- Spreads the pull of a centrifuge's lid latch under the plastic shoulder that the latch is bolted to. Datum: rotor axis, underside of the shoulder, front +y.
- The shoulder is 6 mm thick polyethylene. Its underside is flat from the 280 mm mouth out to 174 mm radius, where it curves down into the wall.
- Two M5 studs come down through it at x = ±18, y = 166. Their nuts, 8 mm across flats, tighten from below.
- The machine may be lifted by its lid. The bolt then pulls up with 320 N at y = 198, and the latch pries about its rear edge at y = 160: 320 × 38 / 6 = 2.0 kN on the studs together.
- The rotor is lifted out through the mouth, so nothing may stand into it.
- Inside the chamber: spilled samples, 70% ethanol.
- Yearly need: 1,000.

Two small nuts can't hold 2 kN on polyethylene. Each has at most 29 mm² of face round its hole, so even shared equally the pressure would be 2,000 / 58 = 34 MPa, and the plastic yields near 25. A plate of about 3,700 mm² brings the average down to 0.5 MPa.

It is a piece of a ring, so it uses the whole flat. The outer edge at 173 mm radius stays clear of the curve into the wall, where a larger plate would ride up. The inner edge at 142 mm lies 2 mm back from the mouth, out of the rotor's way. It is 120 mm wide and 3 mm thick, and one plate serves both studs, through 5.8 mm holes.

Flat sheet cut by laser needs no tool and no bend. Stainless 304 can stay bare in a chamber that gets spills and ethanol, cut edges included. The corners are rounded to 5 mm, since hands wipe past them.

CAD program (FreeCAD, mm):

```python
"""Backing plate."""

import FreeCAD as App
import Part
from FreeCAD import Vector

CLEAR = {2: 2.4, 3: 3.4, 4: 4.5, 5: 5.8, 6: 6.6}  # clearance holes, by thread


def pair(x, *rest):
    return [(-x, *rest), (x, *rest)]


BOWL_R = 203
MOUTH_D = 280
LATCH_STUDS = pair(18, 166)
BACKING_W = 120
BACKING_R = 173
BACKING_T = 3

base = Vector(0, 0, -BACKING_T)
plate = Part.makeCylinder(BACKING_R, BACKING_T, base)
plate = plate.cut(Part.makeCylinder(MOUTH_D / 2 + 2, BACKING_T, base))
plate = plate.common(
    Part.makeBox(BACKING_W, BOWL_R, BACKING_T, Vector(-BACKING_W / 2, 0, -BACKING_T))
)

# the four upright corner edges
corners = [e for e in plate.Edges if e.BoundBox.ZLength > BACKING_T / 2]
plate = plate.makeFillet(5, corners)

for x, y in LATCH_STUDS:
    plate = plate.cut(Part.makeCylinder(CLEAR[5] / 2, BACKING_T, Vector(x, y, -BACKING_T)))

result = plate
Part.show(result)
```
